The fixed half of a drone's direct-drive motor holds the stator and both shaft bearings, and passes 75 N of lift and 2.7 N m of torque into a plastic pod; 900 are needed a year. From the pod's top face, it is held from below by four M4 screws on a 40 mm circle and centred in a 29.3 mm hole in the pod's 2.4 mm web; the 12 x 24 x 6 mm bearings sit at -2 to 4 mm and 12.6 to 18.6 mm, and the stator, 68 mm bore and 10 mm long, at 6.5 to 16.5 mm, with its winding reaching down to 3.4 mm outside a 73 mm circle. The rotor turns 0.5 mm outside the stator, 99 mm across with its lower edge at 6.5 mm and its underside at 20 mm; three phase leads come up at 41 mm radius, midway between two of the screws, and cooling air and rain have to pass by four curved windows in the web, 7 mm wide on a 28 mm radius, each midway between two screws and 42° long between the centres of its round ends.

With a 0.5 mm air gap, bearings and stator must share one axis, so I put all their seats in one piece of 6061-T6. It is turned, then milled for the openings.

A 29 mm tower holds a bearing in each end against a 22 mm bore, and its foot reaches 2 mm into the pod to centre the motor. The stator is bonded on a ring about 2 mm thick and rests on a 70 mm shoulder.

The floor is only 2 mm thick for lightness. It thickens to 6.5 mm round the tower, out to 48 mm, to give the M4 screws enough thread. The torque puts about 34 N on each of them.

Four curved windows outside that pad pass air and water. A 7 x 22 mm slot takes the phase leads. The outer rim, 99 mm across and 6 mm high, stops 0.5 mm under the rotor and shields the gap.

The part in FreeCAD (millimetres):

```python
"""Motor base."""

import math
import FreeCAD as App
import Part
from FreeCAD import Vector

M4 = 4
MOTOR_D, RIM_H, RIM_WALL = 99, 6, 1.5
BASE_FLOOR, BASE_PAD_D, BASE_PILOT = 2, 48, 2
MOTOR_PCD = 40  # 4 x M4
TOWER_D, TOWER_H, TOWER_SHOULDER_D = 29, 18.6, 22
CARRIER_BORE, CARRIER_SHOULDER_D = 64, 70
BEARING_D = 24
BEARING_W = 6
BEARING_SEAT_D = BEARING_D - 0.01
STATOR_BORE = 68
STATOR_Z = 6.5
STACK = 10
VENT_R, VENT_W, VENT_SPAN = 28, 7, 42  # four air windows through base and pod
PHASE_X = 41
PHASE_SLOT = (7, 22)


def polar(radius, angle):
    return Vector(radius * math.cos(math.radians(angle)), radius * math.sin(math.radians(angle)), 0)


STATOR_TOP = STATOR_Z + STACK


def motor_openings():
    """Air windows and the phase leads' slot, in the pod's web and the motor's base."""
    faces = []
    inner, outer = VENT_R - VENT_W / 2, VENT_R + VENT_W / 2
    for bearing in range(0, 360, 90):
        start, end = bearing - VENT_SPAN / 2, bearing + VENT_SPAN / 2
        start_tip = polar(VENT_R, start) + polar(VENT_W / 2, start - 90)
        end_tip = polar(VENT_R, end) + polar(VENT_W / 2, end + 90)
        faces.append(Part.Face(Part.Wire([
            Part.Arc(polar(outer, start), polar(outer, bearing), polar(outer, end)).toShape(),
            Part.Arc(polar(outer, end), end_tip, polar(inner, end)).toShape(),
            Part.Arc(polar(inner, end), polar(inner, bearing), polar(inner, start)).toShape(),
            Part.Arc(polar(inner, start), start_tip, polar(outer, start)).toShape(),
        ])))

    width, length = PHASE_SLOT
    left, right = PHASE_X - width / 2, PHASE_X + width / 2
    y = (length - width) / 2
    faces.append(Part.Face(Part.Wire([
        Part.LineSegment(Vector(right, -y, 0), Vector(right, y, 0)).toShape(),
        Part.Arc(Vector(right, y, 0), Vector(PHASE_X, length / 2, 0), Vector(left, y, 0)).toShape(),
        Part.LineSegment(Vector(left, y, 0), Vector(left, -y, 0)).toShape(),
        Part.Arc(Vector(left, -y, 0), Vector(PHASE_X, -length / 2, 0), Vector(right, -y, 0)).toShape(),
    ])))
    return faces


CARRIER_D = STATOR_BORE - 0.06  # bonded seat


def motor_base_blank():
    c = 0.3  # chamfer
    profile = [  # diameter, z
        (BEARING_SEAT_D + 2 * c, -BASE_PILOT),
        (TOWER_D - 2 * c, -BASE_PILOT),
        (TOWER_D, -BASE_PILOT + c),
        (TOWER_D, 0),
        (MOTOR_D - 2 * c, 0),
        (MOTOR_D, c),
        (MOTOR_D, RIM_H),
        (MOTOR_D - 2 * RIM_WALL, RIM_H),
        (MOTOR_D - 2 * RIM_WALL, BASE_FLOOR),
        (CARRIER_SHOULDER_D, BASE_FLOOR),
        (CARRIER_SHOULDER_D, STATOR_Z),
        (CARRIER_D, STATOR_Z),
        (CARRIER_D, STATOR_TOP - c),
        (CARRIER_D - 2 * c, STATOR_TOP),
        (CARRIER_BORE, STATOR_TOP),
        (CARRIER_BORE, BASE_FLOOR),
        (BASE_PAD_D, BASE_FLOOR),
        (BASE_PAD_D, STATOR_Z),
        (TOWER_D, STATOR_Z),
        (TOWER_D, TOWER_H),
        (BEARING_SEAT_D + 2 * c, TOWER_H),
        (BEARING_SEAT_D, TOWER_H - c),
        (BEARING_SEAT_D, TOWER_H - BEARING_W),
        (TOWER_SHOULDER_D, TOWER_H - BEARING_W),
        (TOWER_SHOULDER_D, BEARING_W - BASE_PILOT),
        (BEARING_SEAT_D, BEARING_W - BASE_PILOT),
        (BEARING_SEAT_D, -BASE_PILOT + c),
    ]
    points = [Vector(d / 2, 0, z) for d, z in profile]
    face = Part.Face(Part.makePolygon(points + points[:1]))
    return face.revolve(Vector(0, 0, 0), Vector(0, 0, 1), 360)


blank, openings = motor_base_blank(), motor_openings()
cutters = [face.extrude(Vector(0, 0, BASE_FLOOR)) for face in openings]
for angle in range(45, 360, 90):
    cutters.append(Part.makeCylinder(M4 / 2, STATOR_Z, polar(MOTOR_PCD / 2, angle)))
base = blank.cut(cutters)

result = base
Part.show(result)
```
